- Filling opening of an upright oil tank, welded into its wall. 600 a year.
- The tank is Ø420 outside with a 4 mm steel wall. The opening points outward and level, 370 above the tank's base plane, 45° round from the right toward the front.
- The full oil level is 350. Nobody should be able to overfill the tank by much.
- It is closed by a G1 screw plug with a 16 mm thread and a sealing collar of about Ø39.
- Pressure: 11 bar at the safety valve, 14.3 bar in the test. The hole must not leave the wall weak.
- Hot oil, up to 110 °C.

Cutting a hole in a 4 mm pressure wall removes metal that has to be put back around it. The boss is Ø50 and 30 long, with 8.4 of wall round the thread. The opening takes away 50 × 4 = 200 mm² of section, and the boss returns 2 × 8.4 × 30 = 500 mm².

It goes through the wall, with 17 outside and 9 inside. The outer length keeps the sealing face clear of the weld, and the Ø50 end gives the plug's collar a full flat seat. The G1 thread is 26 deep, more than the plug's 16.

The opening itself limits the filling: the thread's lower edge lies at 370 − 16.6 = 353, so oil runs out again just above the full level.

It is turned from S235 bar, which welds readily to the tank, and tapped. Small chamfers take off the sharp edges.

CAD program (CadQuery, mm):

```python
"""Oil boss."""

import cadquery as cq

G1 = (33.25, 2.309)
BOSS_L = 30
OIL_BOSS = (50, G1)


def make_tank_boss(d, size):
    """It is welded into the shell; z = 0 is its sealing face."""
    return (
        cq.Workplane("XY")
        .circle(d / 2)
        .extrude(-BOSS_L)
        .edges("%CIRCLE")
        .chamfer(1)
        .faces(">Z")
        .workplane()
        .hole(size[0])
        .faces(">Z")
        .edges(cq.selectors.RadiusNthSelector(0))
        .chamfer(0.3)
    )


result = make_tank_boss(*OIL_BOSS)
```
